- Job: the scale of a pendulum slope gauge, read to 90 degrees both ways at two windows.
- Datum: its axis and its plumb line. Level, window A lies on the plumb line and shows radii 17.8 to 27.2 mm. Window B lies 90 degrees clockwise, seen on the scale face, and shows 26.5 mm outward, through a magnifying prism that mirrors the scale.
- Through window B, a compass scale below (radii 25 to 30 mm, 23 degrees either side) must also be readable with this dial clamped. Allow 15 degrees for careless clamping.
- Hub: 4 mm seat, staked over the top.
- Brass weight below: 6.6 g, centred 19 mm out, with two M1.6 threads at 19.5 mm radius, 60 degrees apart. It must be adjustable by 1.5 degrees either way.
- Surrounding wall: radius 30.8 mm.
- Behind glass, but in air that may be damp; low friction matters.
- 300 a year.

Two windows a quarter turn apart, each reading 90 degrees both ways, use 270 degrees of scale. The free quarter takes an 80 degree gap, centred 135 degrees from the plumb line. That leaves 17 degrees on each side of the view for careless clamping.

The disc is 0.5 mm aluminium, 60 mm across, which clears the wall by 0.8 mm and adds only about 3 g to the axle. It is laser-cut, engraved and anodised. The single-degree ticks run from 25.5 to 27.3 mm radius, so both windows show part of them. Those of 5 and 10 degrees begin at 24.5 and 23 mm, and end at 28 mm. Each is 0.15 mm wide and 0.3 mm deep.

If all ticks ended at one radius, they would look alike in window B, as they would differ only inside 25.5 mm, 1 mm out of its view; without figures, slopes could be read there only by counting ticks. With the two ends, window B shows 0.8 mm of the single-degree ticks and 1.5 mm of the others. Figures 1.2 mm high are engraved every 10 degrees: at 21.3 to 22.5 mm for window A, counted from the plumb line, and at 28.4 to 29.6 mm for window B, mirrored and counted from 90 degrees clockwise of it. Their tops point inward for window A and clockwise for window B, so that both stand upright to the eye when the gauge is level.

Gap, ticks and figures unbalance it by 13.7 g mm at 45 degrees to the plumb line's axis, or 9.7 g mm across it. Against the weight's 125 g mm, that is 4.4 degrees, so the screw slots are set over by this angle. They allow 0.6 mm each way, or 1.8 degrees. The 4.1 mm centre hole fits the hub's seat.

The model, in CadQuery:

```python
"""Slope dial. Its plumb line is +x. The gap shows the compass scale below through window B; in the free quarter, it leaves both windows their whole scale."""

from math import cos, radians, sin
import cadquery as cq

CASE_R = 35
M16_CLEAR = 1.8
CORNER_R = 0.5
DIAL_R, DIAL_T, DIAL_GAP, DIAL_HUB_R = 30, 0.5, 80, 12
GAP_AT, WEIGHT_AT = 135, 4.4  # from the dial's plumb line; the weight is set over to balance the gap
TICK_W, TICK_DEEP = 0.15, 0.3
SLOPE_TICKS, SLOPE_ENDS = (25.5, 24.5, 23), (27.3, 28, 28)  # where the 1, 5 and 10 degree ticks begin and end
SLOPE_DEGREES = range(-180, 91)
FIGURE_W, FIGURE_H, FIGURE_STEP = 0.5, 1.2, 0.7  # two figures fill a square
FIGURES_A, FIGURES_B = 21.9, 29  # the radius of their middle, for each window
STROKES = ("abcdef", "bc", "abged", "abgcd", "fgbc", "afgcd", "afgedc", "abc", "abcdefg", "abcdfg")  # of 0 to 9
SEAT_HOLE = 4.1
WEIGHT_SCREWS = (19.5, 30)
WEIGHT_SLOT = 1.2  # on the bench, the weight is shifted in slots until the zero tick hangs plumb


def polar(r, angle):
    return r * cos(radians(angle)), r * sin(radians(angle))


def sector(r0, r1, half, corner=CORNER_R):
    """Part of a ring about +x, between two lines that meet at its centre."""
    return (
        cq.Workplane("XY")
        .moveTo(*polar(r0, -half))
        .lineTo(*polar(r1, -half))
        .threePointArc((r1, 0), polar(r1, half))
        .lineTo(*polar(r0, half))
        .threePointArc((r0, 0), polar(r0, -half))
        .close()
        .extrude(DIAL_T)
        .edges("|Z")
        .fillet(corner)
    )


def tick_start(degree, starts):
    return starts[(degree % 5 == 0) + (degree % 10 == 0)]


def ticks(degrees, starts, start, end):
    """The ticks of one length, from radius start to end."""
    middle = (start + end) / 2
    places = [
        cq.Location(cq.Vector(*polar(middle, a)), cq.Vector(0, 0, 1), a)
        for a in degrees
        if tick_start(a, starts) == start
    ]
    return (
        cq.Workplane("XY", origin=(0, 0, DIAL_T))
        .pushPoints(places)
        .rect(end - start, TICK_W)
        .extrude(-TICK_DEEP)
    )


def number(value, top):
    """A number about the origin, its top at +y (top = 1) or mirrored to -y (top = -1). Drawn in strokes, it needs no font."""
    side, end = (FIGURE_W - TICK_W) / 2, (FIGURE_H - TICK_W) / 2
    across, upright = (FIGURE_W, TICK_W), (TICK_W, end + TICK_W)
    strokes = {  # a to f clockwise from the top, g in the middle
        "a": (0, end, *across),
        "b": (side, end / 2, *upright),
        "c": (side, -end / 2, *upright),
        "d": (0, -end, *across),
        "e": (-side, -end / 2, *upright),
        "f": (-side, end / 2, *upright),
        "g": (0, 0, *across),
    }
    digits = str(value)
    boxes = []
    for i, digit in enumerate(digits):
        middle = (i - (len(digits) - 1) / 2) * FIGURE_STEP
        for stroke in STROKES[int(digit)]:
            x, y, w, h = strokes[stroke]
            corner = cq.Vector(middle + x - w / 2, top * y - h / 2, DIAL_T - TICK_DEEP)
            boxes.append(cq.Solid.makeBox(w, h, TICK_DEEP, corner))
    return boxes[0].fuse(*boxes[1:])


def figures(zero, radius, turn, top):
    """The numbers for one window, every 10 degrees either way of its zero."""
    numbers = []
    for n in range(-90, 91, 10):
        place = cq.Location(cq.Vector(*polar(radius, zero + n)), cq.Vector(0, 0, 1), zero + n + turn)
        numbers.append(number(abs(n), top).moved(place))
    return cq.Compound.makeCompound(numbers)


dial = (
    cq.Workplane("XY")
    .circle(DIAL_R)
    .circle(SEAT_HOLE / 2)
    .polarArray(WEIGHT_SCREWS[0], WEIGHT_AT - WEIGHT_SCREWS[1], 2 * WEIGHT_SCREWS[1], 2)
    .slot2D(WEIGHT_SLOT + M16_CLEAR, M16_CLEAR, 90)
    .extrude(DIAL_T)
    .cut(sector(DIAL_HUB_R, CASE_R, DIAL_GAP / 2).rotate((0, 0, 0), (0, 0, 1), GAP_AT))
)
for start, end in zip(SLOPE_TICKS, SLOPE_ENDS):
    dial = dial.cut(ticks(SLOPE_DEGREES, SLOPE_TICKS, start, end))
dial = dial.cut(figures(0, FIGURES_A, 90, 1))  # window A: tops inward
dial = dial.cut(figures(-90, FIGURES_B, 0, -1))  # window B: mirrored for the prism, tops clockwise

result = dial
```
